Where each arm leaves the drone's canopy there's a notch that lets spray drift in. We want something on the arm tube to cover it.

Measure along the arm from the machine's centre, and heights from the tube's axis. The tube is 35 mm across, and bare from 153 outward. The canopy's face leans in by 3 degrees toward the top; its lower rim is 171 out and 34 below the axis. The notch is 38 wide, open at the bottom, with a round top 19 above the axis. The canopy lifts straight off and goes back on with your part in place. An 8 mm hose runs under the tube, its top 31 below the axis. Sun, water and farm chemicals all year; 1,800 pieces a year.

This is a splash cover rather than a seal, since the canopy has to slide past it. Its flat face sits 171.5 out, just beyond the canopy's rim at 171, and the leaning face leaves a few millimetres higher up.

The flange is 58 across. It overlaps the 38 mm notch by 10 at the sides and top, and clears the hose below by 2. Under the flange the notch stays open, 5 high at the middle and 12 at its sides, and drift still gets in there. A disc large enough to close it would hit the hose, so the flange must gain a flap on each side of the hose, in its own plane, from 6 to 29 off the middle and down to 36 below the axis. That leaves a gap of only 2 round the hose. Behind it a cone tapers from 46 to 37 at the far end, 52 mm along, so water runs off.

It should go on without fasteners and grip anywhere along the bare tube, which points to rubber. EPDM stands sun and water well. Farm chemicals are its weak spot: oils and the solvents in some concentrates swell it, and a bore grown by 3 per cent no longer grips. Spray residue must be washed off after work, and a sample soaked in the strongest mix before the compound is settled. The last 12 mm of the bore is 33.95, a 3 per cent stretch on the tube. From there the bore opens to 42 at the flange, so only the lip drags while it is pushed on. The piece is compression-moulded, parted at the flange.

The model, in CadQuery:

```python
"""Root collar. Z runs outward along the tube's axis, from the flange's flat face at z = 0, which sits 171.5 from the machine's centre."""

import cadquery as cq

TUBE_D = 35
STRETCH = 0.03  # rubber over a tube
COLLAR_D = 58
COLLAR_CONE_D = 46
COLLAR_LEN = 52


def spin(points):
    """Revolves a profile of (r, z) about Z."""
    return cq.Workplane("XZ").polyline(points).close().revolve(360, (0, 0, 0), (0, 1, 0))


def collar_profile():
    r, rim, cone, lip = TUBE_D / 2, COLLAR_D / 2, COLLAR_CONE_D / 2, TUBE_D / 2 * (1 - STRETCH)
    return [(cone - 2, 0), (rim, 0), (rim, 2), (cone + 1, 4), (cone, 7), (r + 1, COLLAR_LEN), (lip, COLLAR_LEN), (lip, COLLAR_LEN - 12)]


result = spin(collar_profile())
```
